Three rollers press a tube against this piece to pump cell suspension. We need 400 a year.

Take the rotor axis as origin, with x toward the tube's exit and z out of the pump's mounting face. The rollers are 120 degrees apart and sweep a radius of 29.3 mm, from z 12 to 24. The tube measures 4.1 mm outside and 3.0 inside; one roller must always keep it shut, and it must not be nicked where rollers arrive or leave.

The piece slides in an aluminium pocket: floor at z 6, end wall at x -38, side walls at y ±36.2, with upright corners of 4.5 mm radius where the walls meet. It must yield 1.5 mm toward -x. Two shoulder screws guide it at (-19, ±30.5); their shoulders are 4 mm thick and their heads begin at z 24. Two springs, 6 mm across and 12 long when fitted, start from the end wall at y ±28.5, z 15, and push 13 N each. The pump runs both ways, at up to 350 rpm.

The track must slide dry on aluminium and spare the tube, which suits acetal. Its body is nearly 18 mm thick and would sink if moulded, so I mill it from plate.

The race has a radius of 30 mm. That leaves 0.7 mm to the rollers, against 1.1 mm for two tube walls, so the tube is shut. Both ends of the race run out on radii of 8 mm, because the pump turns both ways. The full radius still covers 123 degrees, 3 more than the roller spacing.

Two slots, 5.5 x 4.2 mm, give the 4 mm shoulders 1.5 mm of travel. The two rear corners are rounded to 4.5 mm, like the pocket's, and stay 0.2 mm clear of them all the way. Rounded to 3 mm, they would strike the pocket's corners after 1.25 mm at most, at least 0.25 mm short. The height runs from z 6.05 to 23.8, which leaves 0.2 mm under the screw heads. Spring pockets of 6.6 mm are 10 mm deep from the rear face; with the 2 mm gap to the wall they make up the springs' fitted 12 mm. At 72 mm long, the track has 0.2 mm of play at each side wall.

CAD program (build123d, mm):

```python
"""Pump track."""

from functools import cache
from build123d import *

X = Vector(1, 0, 0)


def grid(xs, ys, zs):
    return [Vector(x, y, z) for x in xs for y in ys for z in zs]


PUMP_FLOOR = 6
RACE_R = 30
ROLLER_ZS = (12, 24)
TRACK_XS, TRACK_W, TRACK_GIVE, TRACK_GUIDES, TRACK_SPRING_YS = (-36, -10), 72, 1.5, grid([-19], (-30.5, 30.5), [0]), (-28.5, 28.5)
TRACK_SPRING = dict(wire=0.8, outer=6, active_coils=6, free_length=15, fitted_length=12)  # 13 N each
TRACK_SPRING_Z, TRACK_POCKET_X = 15, -38
TRACK_RUN_IN = 8  # the race is rounded off at both ends; 123 degrees of it still shut the tube


def shifted(points, by):
    return [p + by for p in points]


CUT = Mode.SUBTRACT


def seats(points, way):
    return [Plane(Vector(p), z_dir=way).location for p in points]


def holes(points, way, d, depth):
    """Holes that go in at the points, against way."""
    with Locations(*seats(points, way)):
        Hole(d / 2, depth)


@cache
def make_pump_track():
    z0, z1 = PUMP_FLOOR + 0.05, ROLLER_ZS[1] - 0.2
    with BuildPart() as track:
        with BuildSketch(Plane.XY.offset(z0)) as plan:
            with Locations((sum(TRACK_XS) / 2, 0)):
                Rectangle(TRACK_XS[1] - TRACK_XS[0], TRACK_W)
            Circle(RACE_R, mode=CUT)
            fillet(plan.vertices().group_by(Axis.X)[0], 4.5)  # like the pocket's corners, which would stop a radius of 3 short
            fillet(plan.vertices().group_by(Axis.X)[-1].filter_by(lambda corner: abs(corner.Y) > RACE_R), 2)
            fillet(plan.vertices().group_by(Axis.X)[-1].filter_by(lambda corner: abs(corner.Y) < RACE_R), TRACK_RUN_IN)
        extrude(amount=z1 - z0)
        with BuildSketch(Plane.XY.offset(z0)):
            with Locations(*shifted(TRACK_GUIDES, X * TRACK_GIVE / 2)):
                SlotOverall(4 + TRACK_GIVE, 4.2)
        extrude(amount=z1 - z0, mode=CUT)
        holes(grid([TRACK_XS[0]], TRACK_SPRING_YS, [TRACK_SPRING_Z]), -X, 6.6, TRACK_POCKET_X + TRACK_SPRING["fitted_length"] - TRACK_XS[0])
    return track.part


result = make_pump_track()
```
